- Customers pass their own probe, up to 11 mm across, through the side wall of a lab refrigerator. Two of these line the hole, one put in from the room and one from the chamber.
- The wall is 33 mm thick from face to face: two 0.6 mm steel skins with foam between. Each skin has a 16.2 mm hole, on one axis.
- The sleeves are in place before the foam is poured, and foam must not enter the passage.
- A soft cap closes each end. Its plug is 12.9 mm across and 7 mm long, with a sealing ring of 13.3 mm starting 3.5 mm below its rim. The 19 mm rim rests on the sleeve.
- The cap is pulled out and pushed in by hand.
- One end sees 2 to 8 °C and damp, the other a room at 25 °C.
- 6,000 a year, all alike.

Since the same piece goes in from both sides, each could reach half the wall: 33 / 2 = 16.5 mm. The two would then only just meet in the middle, with nothing to spare. A wall 0.5 mm too thick would leave a 0.5 mm gap, through which foam enters the passage; a wall too thin would hold the rims off the skins. So the tube is 16 mm long. That leaves 33 - 2 x 16 = 1 mm between the two, and the rims still seat on a wall up to 1 mm too thin.

A 13.5 mm silicone rod shuts this gap and fills both bores while the foam is poured and sets. The bores are 13.0 mm at their widest, so the rod is tight all along. A thinner tail leads it through; stretched by a fifth, the rod is 12.3 mm thick and passes the 12.7 mm mouths, on its way in and out. Foam doesn't stick to silicone. The ring of foam left bare in the gap lies about 0.2 mm behind the bores, clear of the probe. At 6,000 a year a small mould pays, and ABS is tough enough for caps pushed in and out.

The bore is 12.7 mm at the mouth. That passes an 11 mm probe with 0.85 mm all round, and grips the cap's 13.3 mm ring. It widens by 0.5° a side toward the inner end, so the core draws out that way and the narrowest place is at the mouth, near the cap's ring.

Outside, the tube starts at 16 mm, to enter the 16.2 mm hole, and narrows by 0.5° for draft. The wall is 1.3 to 1.6 mm.

A 22 mm rim, 2.5 mm thick, covers the edge of the hole by 2.9 mm all round and stops the sleeve at the skin. Its edge is rounded by 1 mm, which still leaves a flat wide enough for the 19 mm cap. The mould parts under this rim.

The model, in CadQuery:

```python
"""Port sleeve."""

import math

import cadquery as cq

WIDTH = 594
SIDE = WIDTH / 2
WALL_X = 264
PORT_BORE = 12.7
PORT_D = 16
PORT_RIM = 2.5
PORT_GAP = 1  # between the two tubes in the wall; a silicone rod shuts it during foaming

bottom = (WALL_X - SIDE + PORT_GAP) / 2
rim_slope = math.tan(math.radians(2))
slope = math.tan(math.radians(0.5))

# Half section: x is the radius, y the height
sleeve = (
    cq.Workplane("XZ")
    .polyline(
        [
            (PORT_BORE / 2, PORT_RIM),
            (22 / 2 - PORT_RIM * rim_slope, PORT_RIM),
            (22 / 2, 0),
            (PORT_D / 2, 0),
            (PORT_D / 2 + bottom * slope, bottom),
            (PORT_BORE / 2 + (PORT_RIM - bottom) * slope, bottom),
        ]
    )
    .close()
    .revolve(360, (0, 0, 0), (0, 1, 0))
    .faces(">Z")
    .edges(cq.selectors.RadiusNthSelector(-1))
    .fillet(1)
)

result = sleeve
```
